- Front skin of a laboratory instrument's control panel. It seals the keys and frames the display. 1,500 a year.
- Lies in a flat recess 190 mm wide that ends 58.5 mm below the panel's top edge.
- Datum: middle of the top edge; x right, y up.
- Five push buttons, 3.5 mm across, at (-80, -28), (34.5, -28), (55, -28), (77.5, -20.5) and (77.5, -42). At rest their tops stand 0.4 mm above the panel face, and they travel 0.25 mm.
- Each button comes through an 11 mm hole.
- A clear pane, 92 x 25 mm, lies flush with the face at (-23, -28), over an opening of 86 x 20 mm.
- Pressed with gloved fingers and wiped with 70% ethanol.

One unbroken film over all five keys leaves no gap for liquid. Polyester suits it: it bears repeated flexing and ethanol, and at 0.254 mm it gives easily over a travel of 0.25 mm.

Each key is a round pillow, 12 mm across its top, raised 0.4 mm with 45° flanks. The height equals the button's, so the film rests on the button and there is no idle travel. A gloved finger can also feel the edge.

The pillows are formed warm into the flat film, and outline and window are routed afterwards. The film is 189 x 57.4 mm with 5 mm corners, which leaves 0.5 mm at each side of the recess. The window is 84 x 18.5 mm. It overlaps the pane by 4 mm at the ends and 3.25 mm above and below, so the pane's edge and the opening behind it are hidden.

CAD program (OpenSCAD, mm):

```openscad
// Overlay.

$fn = 96;

PANEL_W = 189;
PANEL_H = 58;
PANEL_R = 6;
KEYS = [
    [-80, -28],     // start
    [34.5, -28],    // set
    [55, -28],      // off
    [77.5, -20.5],  // up
    [77.5, -42]     // down
];
KEY_D = 12;
KEY_RISE = 0.4;
FILM = 0.254;
LCD_AT = [-23, -28];
VIEW = [84, 18.5];
eps = 0.01;

module rounded_rect(size, r) {
    offset(r = r)
        square([size[0] - 2 * r, size[1] - 2 * r], center = true);
}

// Flat-topped pillows with 45 degree flanks that rise from z, with a short foot below it.
module key_pillows(z) {
    r = KEY_D / 2;
    for (p = KEYS)
        translate([p[0], p[1], z])
            rotate_extrude()
                polygon([
                    [0, -eps],
                    [r + KEY_RISE, -eps],
                    [r + KEY_RISE, 0],
                    [r, KEY_RISE],
                    [0, KEY_RISE]
                ]);
}

module overlay() {
    difference() {
        union() {
            linear_extrude(height = FILM)
                difference() {
                    translate([0, -PANEL_H / 2])
                        rounded_rect([PANEL_W, PANEL_H - 0.6], PANEL_R - 1);
                    translate(LCD_AT)
                        rounded_rect(VIEW, 1);
                }
            key_pillows(FILM);
        }
        key_pillows(0);
    }
}

overlay();
```
